This 10-inch (254 mm) propeller turns anticlockwise, seen from above, on two of a quadcopter's four motors, and must lift 13 N in a hover within 0.26 N m and 26 N in a short climb within 0.62 N m, at no more than 14,000 rpm. It sits on a 14 mm boss with shallow serrations that grip its underside; an M5 shaft stands 16 mm above the boss, and a locknut 6.5 mm high with a 10.5 mm flange clamps it. Expect grass, dust and frequent breakage; aircraft production alone takes 40,000 a year.

At a fixed diameter, lift comes from blade area, pitch and speed. Three blades keep the speed down. They are widest, 20 mm in plan, at 43 mm radius, and the pitch is 5 to 6 inches from 60 to 113 mm radius, where most of the lift arises. I estimate 15 N at 0.23 N m and 9,000 rpm, to be tested on a stand.

Glass-filled nylon is stiff enough for thin blades and suits injection moulding of a twisted shape in these numbers. Thickness falls from about 4 mm at the root to 1 mm at the tip, so most of the material is where the bending is. The trailing edge is 0.4 mm, which the melt can still fill.

The hub is 8.5 mm high, so the nut still has 1 mm of shaft above it. Six pockets from below leave walls of about 1.4 mm, which prevents sink marks, and the solid 2.2 mm on top carries the nut.

CAD program (FreeCAD, mm):

```python
"""Propeller CCW."""

import math
import FreeCAD as App
import Part
from FreeCAD import Vector

BLADES, HUB_D, HUB_H, HUB_BORE, HUB_PARTING = 3, 15.5, 8.5, 5.1, 4
HUB_CORES, HUB_CORE_D, HUB_CORE_PCD, HUB_CORE_DEPTH = 6, 2.4, 10.2, 6.3
BLADE_EDGE, BLADE_CAMBER = 0.4, 0.04        # the trailing edge's thickness; camber as a share of the chord
BLADE = [(4, 4.6, -4.6, 5.6, 1.8, 4.4), (10, 5.4, -5.6, 6.0, 1.5, 4.1), (18, 7.2, -8.0, 6.9, 0.9, 3.5), (29, 8.9, -9.9, 7.7, 0.5, 3.0),
         (43, 10.0, -10.0, 7.9, 0.5, 2.6), (60, 10.6, -8.8, 7.5, 0.8, 2.2), (80, 10.3, -6.8, 6.7, 1.5, 1.8), (99, 8.7, -4.9, 5.6, 2.3, 1.5),
         (113, 6.6, -3.8, 4.6, 2.6, 1.2), (122, 4.7, -3.2, 3.9, 2.7, 1.1), (127, 2.4, -2.4, 3.4, 2.8, 1.0)]
DRAFT = 1
UP = Vector(0, 0, 1)


def lean(height, angle=DRAFT):
    return height * math.tan(math.radians(angle))


def blade_point(row, way):
    """A point of a blade section; way runs from -1 at the trailing edge, along the face, round the nose at 0 and along the back to 1."""
    r, lead, trail, z_lead, z_trail, thick = row
    share = way ** 2
    arch = 4 * BLADE_CAMBER * (lead - trail) * share * (1 - share)
    half = way * (1.3 * (thick - BLADE_EDGE / 2) * (1 - share) + BLADE_EDGE / 2)
    return Vector(r, lead + (trail - lead) * share, z_lead + (z_trail - z_lead) * share + arch + half)


def blade_section(row):
    ways = [k / 6 for k in range(-6, 7)]
    points = [blade_point(row, way) for way in ways]
    skin = Part.BSplineCurve()
    skin.interpolate(Points=points, Parameters=ways)
    return Part.Wire([skin.toShape(), Part.LineSegment(points[-1], points[0]).toShape()])


def blade_body():
    return Part.makeLoft([blade_section(row) for row in BLADE], True, False, False, 8)


def make_hub():
    lower = Part.makeCone(HUB_D / 2 - lean(HUB_PARTING), HUB_D / 2, HUB_PARTING)
    upper = Part.makeCone(HUB_D / 2, HUB_D / 2 - lean(HUB_H - HUB_PARTING), HUB_H - HUB_PARTING, Vector(0, 0, HUB_PARTING))
    hub = lower.fuse(upper).removeSplitter()
    rim = [e for e in hub.Edges if abs(e.CenterOfMass.z - HUB_H) < 1e-4]
    return hub.makeFillet(0.5, rim)


def make_propeller_ccw():
    blade = blade_body()
    blades = [blade.rotated(Vector(0, 0, 0), UP, k * 360 / BLADES) for k in range(BLADES)]
    propeller = make_hub().multiFuse(blades).removeSplitter()
    propeller = propeller.cut(Part.makeCylinder(HUB_BORE / 2, HUB_H))
    for k in range(HUB_CORES):
        angle = math.radians((180 + k * 360) / HUB_CORES)
        place = Vector(HUB_CORE_PCD / 2 * math.cos(angle), HUB_CORE_PCD / 2 * math.sin(angle), 0)
        propeller = propeller.cut(Part.makeCone(HUB_CORE_D / 2, HUB_CORE_D / 2 - lean(HUB_CORE_DEPTH), HUB_CORE_DEPTH, place))
    return propeller.removeSplitter()


result = make_propeller_ccw()
Part.show(result)
```
